To start a small drone, the user presses a cap in the roof that works a switch on the board below, yet the parcel's padding mustn't press it and it mustn't fall out or rattle loose. The roof is 0.92 mm thick and slopes 5.8° toward the tail, with an opening 8.7 × 5.3 mm and corners of 1.65 mm; the switch's round plunger, 3.5 mm across, ends 9.3 mm below the roof's outer face, stands 3.5 mm clear of its body, and moves 0.25 mm at 1.6 N. We need 100,000 a year, and the roof is lowered over the cap at assembly.

Padding presses hardest on what stands proud, so the cap's top follows the roof's slope and lies flush with it. Padding then bears only on the cap's own 42 mm², and would need 38 kPa there to reach the switch's 1.6 N; packing foam at rest gives a few kPa. The cap is 8.4 × 5 mm, 0.15 mm clear of the opening on each side, and carries a power sign 0.15 mm deep.

A 1 mm flange under the roof, wider than the opening, keeps the cap captive. It floats 0.4 mm below the roof, so the roof doesn't load the switch.

A hollow stem goes down to the plunger and over it by 2.2 mm. Four small ribs bite 0.1 mm into the plunger, and a slit 1 mm wide lets the socket spring, so moulding scatter doesn't decide the grip. The stem stays 1.3 mm above the switch's body, far more than the travel. It is one ABS moulding, parted at the flange, with the core forming the stem.

The part in CadQuery (millimetres):

```python
"""Power button. Z = 0 at its top. The stem is slit, so that its socket springs on the switch, and the flange floats under the roof."""

import math
import cadquery as cq

THIN_WALL = 0.92
WALL = 1.0
DRAFT = math.tan(math.radians(0.6))
ROOF_Y, ROOF_Z, ROOF_R = -36.0, 52.3, 616.0  # crest and radius of the roof's arc
BUTTON_Y = 26.7
BUTTON_SIZE = (8.4, 5.0)
BUTTON_FLOAT = 0.4
PLUNGER_D, BUTTON_SOCKET, BUTTON_SLIT = 3.5, 2.2, 5.0
CRUSH = 0.1
BOARD_Z = 32.0
BOARD_T = 0.8
BOARD_TOP = BOARD_Z + BOARD_T
SWITCH_H = 7.0


def block(width, length, z0, z1, r):
    """A rounded block: its size at z1, drafted toward its root at z0."""
    grow = (z1 - z0) * DRAFT
    root = cq.Sketch().rect(width + 2 * grow, length + 2 * grow).vertices().fillet(r + grow)
    top = cq.Sketch().rect(width, length).vertices().fillet(r)
    return (
        cq.Workplane("XY", origin=(0, 0, z0))
        .placeSketch(root, top.moved(cq.Location(cq.Vector(0, 0, z1 - z0))))
        .loft(ruled=True)
    )


def post(z0, z1, d):
    """A boss or hole: d across at z1, drafted toward its root or mouth at z0."""
    height = abs(z1 - z0)
    return cq.Solid.makeCone(
        d / 2 + height * DRAFT, d / 2, height, cq.Vector(0, 0, z0), cq.Vector(0, 0, z1 - z0)
    )


def lead_in(z, d, size=0.3):
    """The chamfer at the mouth of a bore that runs upward from z."""
    return cq.Solid.makeCone(d / 2 + size + 0.1, d / 2 - 0.1, size + 0.2, cq.Vector(0, 0, z - 0.1), cq.Vector(0, 0, 1))


BUTTON_SLOPE = -math.degrees((BUTTON_Y - ROOF_Y) / ROOF_R)


def sloped(body):
    return body.rotate((0, 0, 0), (1, 0, 0), BUTTON_SLOPE)


def layer(z0, z1):
    return sloped(cq.Workplane("XY", origin=(0, 0, z0)).rect(18, 18).extrude(z1 - z0))


def roof_z(y):
    return ROOF_Z - (y - ROOF_Y) ** 2 / (2 * ROOF_R)


w, l = BUTTON_SIZE
seat, flange = BOARD_TOP + SWITCH_H - roof_z(BUTTON_Y), -THIN_WALL - BUTTON_FLOAT

button = block(w, l, -3, 2, 1.5).intersect(layer(-1.8, 0))
button = button.faces(">Z").edges().chamfer(0.25)
button = button.union(block(w + 1.8, l + 1.4, -4, 2, 2).intersect(layer(flange - WALL, flange)))
button = button.union(cq.Workplane(obj=post(-1.8, seat - BUTTON_SOCKET, PLUNGER_D + 2)))
button = button.cut(post(seat - 1, -1.3, PLUNGER_D - 0.6)).cut(post(seat - 3, seat, PLUNGER_D + 0.1))

# crush ribs
ribs = (
    cq.Workplane("XY", origin=(0, 0, seat - BUTTON_SOCKET + 0.1))
    .polarArray(PLUNGER_D / 2 + (0.3 - CRUSH) / 2, 45, 360, 4)
    .rect(CRUSH + 0.3, 0.3)
    .extrude(BUTTON_SOCKET)
)
button = button.union(ribs)

slit_h = BUTTON_SLIT + 3
slit = (
    cq.Workplane("XY", origin=(0, 0, seat - 3))
    .rect(1 + 2 * slit_h * DRAFT, 8 + 2 * slit_h * DRAFT)
    .extrude(slit_h, taper=0.6)
)
button = button.cut(lead_in(seat - BUTTON_SOCKET, PLUNGER_D - 0.3, 0.45)).cut(slit)

sign = (
    cq.Workplane("XY", origin=(0, 0, -0.15))
    .circle(2.0)
    .circle(1.6)
    .extrude(1.15)
    .cut(cq.Workplane("XY", origin=(0, -1.5, -1)).rect(1.4, 3).extrude(2))
)
bar = cq.Workplane("XY", origin=(0, -0.95, -0.15)).rect(0.5, 2.3).extrude(1.15)
button = button.cut(sloped(sign)).cut(sloped(bar))

result = button
```
